Front half of the sealed housing of a wall-mounted car charger. Origin: centre of the rear housing's flange, on its back face; y up, z towards the user; mm.

- Flange: 3 thick, oval 173 × 353, sides straight for 140. M4 screws come from behind at (±81,±52), (±63,±149), (0,−171).
- Gasket, 3.2 wide and 4 high, on the flange's front (z 3), centred 14.8 inside its edge at the sides, top and bottom and up to 16.3 at the shoulders, between walls 4 apart and 5 high; squeeze 20 to 30 %.
- Window: 52 across, at (0,5), bonded on a 1 mm foam ring with a 44 bore. A 42 mm light dome reaches z 39.5 behind it.
- 2.9 tapping screws hold boards at z 26: (±27.5,−118.5), (±27.5,−49.5), (±26,74), (±26,116); the diffuser at z 28: (±36,5); a cable clip at z 20: (51,30).
- A 3.5 mm wire bundle needs holding at (62,−10) and (62,20), z 24.
- Outdoors, IP55, −30 to +55 °C. Radio passes through. No fasteners visible.
- 20,000 a year.

Radio has to pass and the part lives outdoors on mains equipment, so it is moulded in flame-retardant polycarbonate with a 3 mm wall. The grade must be UV-stabilised, as plain polycarbonate turns brittle in the sun.

No screw may show, so the nine case screws end in bosses 9.2 across, bored 5.05 for heat-set brass inserts. The bosses end at z 3, on the flange. That fixes the seal: a tongue 1.6 wide ends at z 6 and presses the 4 mm gasket to 3, which is 25 % whatever the torque. Ribs tie the bosses to the skirt. The skirt runs down to z 0, past the flange's front face, and sheds rain.

The window's recess is 52.3 across with a 43 opening, which leaves a ledge of about 4.6 for the foam ring. Boards and clip screw to cored posts with 2.5 holes. Two slotted ribs hold the wire bundle; they open along the mould's pull, so they need no slide. Their draft widens the slots towards the mouth, so at the bundle's own 3.5 they would let it slip out. They are 3 wide, and pinch it by 0.5. The tongue and ribs start at 1.6 and grow with their draft to about 2 at the skin, two thirds of the wall, to limit sink marks on the visible front.

CAD program (build123d, mm):

```python
"""Front cover."""

from functools import cache
from math import radians, tan
from build123d import *

WIDTH, HEIGHT, STRAIGHT, FULLNESS = 180, 360, 140, 0.75
WALL, DRAFT, FINE_DRAFT, RIB = 3, 1.5, 0.6, 1.6
CROWN = {0: 46, 62: 45, 124: 39.5, 155: 32.5, 186: 20}  # depth of the dome along the height
SKIRT, EDGE_R = 12, 9
WINDOW_D, WINDOW_Y, WINDOW_WALL, CARD_Y = 52, 5, 2.5, -97
SEAT_Z = 39.5
SEAT_BORE = 43
SEAL_INSET = 18.3
GASKET_H = 4
SQUEEZE = 1
CASE_SCREWS = [(i * x, j * y) for x, y in ((81, 52), (63, 149)) for i in (-1, 1) for j in (-1, 1)] + [(0, -171)]  # the last holds the rear housing's flat chin on the gasket
INSERT_HOLE = 5.05
INSERT_BOSS = 9.2
BOSS_D = 6.2
PILOT_D = 2.5
PLAY = 0.3
FRONT_Z, DIFFUSER_T, EAR_X = 26, 2, 36
READER_SCREWS = [(x, y) for x in (-27.5, 27.5) for y in (-21.5, 47.5)]
MODEM_Y = 95
MODEM_SCREWS = [(x, y) for x in (-26, 26) for y in (-21, 21)]
FRONT_SCREWS = [(x, CARD_Y + y) for x, y in READER_SCREWS] + [(x, MODEM_Y + y) for x, y in MODEM_SCREWS]
EARS = [(-EAR_X, 0), (EAR_X, 0)]
BRANCH_D = 3.5
BRANCH_PINCH = 0.5  # the forks' slots are narrower than the bundle by this
FORKS, FORK_Z = [(62, y) for y in (-10, 20)], 24
CLIP_AT = (42, 30)
CLIP_Z = 20
CLIP_REACH = 9
CLIP_SCREW = (CLIP_AT[0] + CLIP_REACH, CLIP_AT[1])


def lean(height, draft=DRAFT):
    return abs(height) * tan(radians(draft))


def outline(inset):
    """The pebble, seen from the front."""
    a, b, s = WIDTH / 2 - inset, (HEIGHT - STRAIGHT) / 2 - inset, STRAIGHT / 2
    with BuildSketch() as sketch:
        with BuildLine():
            Bezier((a, s), (a, s + FULLNESS * b), (FULLNESS * a, s + b), (0, s + b))
            mirror(about=Plane.XZ)
            Line((a, -s), (a, s))
            mirror(about=Plane.YZ)
        make_face()
    return sketch.face()


def slab(shape, inset, z0, z1, draft=DRAFT):
    """A shape from z0 to z1, narrowing by its draft."""
    ends = [Pos(0, 0, z0) * shape(inset), Pos(0, 0, z1) * shape(inset + lean(z1 - z0, draft))]
    return Solid.make_loft([end.outer_wire() for end in ends], ruled=True)


def band(width, z0, z1, draft):
    """A ring along the gasket's line."""
    return slab(outline, SEAL_INSET - width / 2, z0, z1, draft) - slab(outline, SEAL_INSET + width / 2, z0, z1, -draft)


def boss(d, bore, tip, root, draft=FINE_DRAFT):
    """A cored post whose wall thickens from its tip to its root."""
    more = lean(root - tip, draft)
    with BuildPart() as post:
        with BuildSketch(Plane.XZ):
            Polygon((bore / 2, tip), (d / 2, tip), (d / 2 + more, root), (bore and bore / 2 - more, root), align=None)
        revolve()
    return post.part


@cache
def dome(under):
    """The cover's body, a given depth under its skin."""
    reach, rows = WIDTH / 2 + WALL, sorted({(s * y, z) for y, z in CROWN.items() for s in (-1, 1)})
    with BuildPart() as body:
        for y, z in rows:
            eave = SKIRT - under * (1 + (z - SKIRT) / 115)
            with BuildSketch(Plane.XZ.offset(y)):
                with BuildLine():
                    ThreePointArc((-reach, eave), (0, z - under), (reach, eave))
                    Polyline((-reach, eave), (-reach, -WALL), (reach, -WALL), (reach, eave))
                make_face()
        loft()
        add(slab(outline, under, 0, 60, 2), mode=Mode.INTERSECT)
        fillet([e for e in body.edges() if e.bounding_box().min.Z > WALL], EDGE_R - under)
    return body.part


def fork():
    """A slotted rib; the wire bundle is pressed into it, centred on z = 0."""
    with BuildPart() as rib:
        with BuildSketch(Plane.XY.offset(-BRANCH_D - 1)):
            Rectangle(BRANCH_D + 3 * RIB, RIB)
        extrude(amount=15, taper=-FINE_DRAFT)
        with BuildSketch(Plane.XZ):
            with Locations((0, BRANCH_PINCH)):  # room for the bundle, which the pinch makes taller
                Circle((BRANCH_D - BRANCH_PINCH) / 2)
            Polygon(*[(s * ((BRANCH_D - BRANCH_PINCH) / 2 + x), -z) for s in (-1, 1) for x, z in [(0, -BRANCH_PINCH), (lean(BRANCH_D + BRANCH_PINCH, FINE_DRAFT), BRANCH_D), (0.8, BRANCH_D + 1)][::-s]], align=None)
        extrude(amount=RIB, both=True, mode=Mode.SUBTRACT)
    return rib.part


top = CROWN[0]
with BuildPart() as cover:
    add(band(RIB, WALL + GASKET_H - SQUEEZE, top, -FINE_DRAFT))  # sealing tongue
    rim = outline(0).outer_wire()
    for x, y in CASE_SCREWS:  # bosses stop on the rear housing's flange; ribs tie them to the skirt
        outward = rim.closest_points((x, y, 0))[0] - Vector(x, y)
        with BuildSketch(Plane((x, y, WALL + 1), outward, (0, 0, 1))):
            with Locations((6, 0)):
                Rectangle(5, RIB)
        extrude(amount=top, taper=-FINE_DRAFT)
    with Locations(CASE_SCREWS):
        add(boss(INSERT_BOSS, INSERT_HOLE, WALL, top))
    with Locations(FRONT_SCREWS):
        add(boss(BOSS_D, PILOT_D, FRONT_Z, top))
    with Locations(CLIP_SCREW):
        add(boss(BOSS_D, PILOT_D, CLIP_Z, top))
    with Locations([(*at, FORK_Z) for at in FORKS]):
        add(fork())
    with Locations((0, WINDOW_Y)):
        add(boss(WINDOW_D + 2 * WINDOW_WALL, 0, SEAT_Z - WINDOW_WALL, top, DRAFT))
        with Locations(EARS):
            add(boss(BOSS_D, PILOT_D, FRONT_Z + DIFFUSER_T, top))
    add(dome(WALL / 3), mode=Mode.INTERSECT)
    add(dome(0) - dome(WALL))
    with Locations((0, WINDOW_Y)):
        add(boss(WINDOW_D + PLAY, 0, SEAT_Z, top + 1, 1), mode=Mode.SUBTRACT)
        add(boss(SEAT_BORE, 0, SEAT_Z - WINDOW_WALL, top, 1), mode=Mode.SUBTRACT)

result = cover.part
```
